- Ties the two frame rails of a small site vehicle together at the nose, and carries the plate that holds the upper steering bearing.
- Datum: the middle of the bar's length, at the vehicle's centreline.
- Rails: 25.4 mm wide, centred 94.3 mm to each side; the bar is welded on top of them.
- Bearing plate: 12.7 mm thick, lies on top, held by M6 x 25 screws 50 mm to each side. Its underside is 25.4 mm above the rails.
- Nose panel: 1.9 mm sheet against the front face of the foremost of two such bars, held by M5 x 12 screws 70 mm to each side and 12.7 mm above the rails.
- Load: up to 1 kN horizontally from the bearing plate.
- 80 a year, in wet, gritty surroundings.

Threads decide this part. The M6 screws reach 12.3 mm below the bearing plate, and the panel's M5 screws 10.1 mm into the front face. A tube's wall would need four rivet nuts, and those under the bearing plate carry the steering load. A solid 25.4 mm square bar takes the threads directly: M6 14 mm deep and M5 12 mm deep.

Strength is then no question. With 500 N at each M6 screw, 44 mm from the rail's middle, the moment is 22 N m and the stress 8 MPa.

The bar is S235, which welds to the rails without preparation. It is sawn to 214 mm, flush with the rails' outer sides, and tapped in a jig. Both bars carry all four threads, so they are interchangeable.

CAD program (build123d, mm):

```python
"""Cross bar."""

from build123d import *

TUBE = 25.4
COARSE = {3: 0.5, 4: 0.7, 5: 0.8, 6: 1, 8: 1.25, 10: 1.5, 12: 1.75, 14: 2, 16: 2}  # ISO 261 pitches
FRAME = 107  # half its width
BRIDGE_SCREW_Y = 50
NOSE_SCREW_Y = 70
X = Vector(1, 0, 0)
Z = Vector(0, 0, 1)
DOWN = (Align.CENTER, Align.CENTER, Align.MAX)
SIDES = (-1, 1)


def aim(spot, way):
    """A place at spot whose z points that way."""
    return Location(Plane(spot, z_dir=way))


def holes(d, depth, way, *spots):
    """Holes in a face that looks that way."""
    with Locations(*[aim(s, way) for s in spots]):
        Cylinder(d / 2, depth, align=DOWN, mode=Mode.SUBTRACT)


def tapped(size, depth, way, *spots):
    """Blind threads, drilled three pitches deeper."""
    holes(size, depth, way, *spots)
    holes(size - COARSE[size], depth + 3 * COARSE[size], way, *spots)


with BuildPart() as bar:
    Box(TUBE, 2 * FRAME, TUBE)
    tapped(6, 14, Z, *[(0, s * BRIDGE_SCREW_Y, TUBE / 2) for s in SIDES])
    tapped(5, 12, X, *[(TUBE / 2, s * NOSE_SCREW_Y, 0) for s in SIDES])

result = bar.part
```
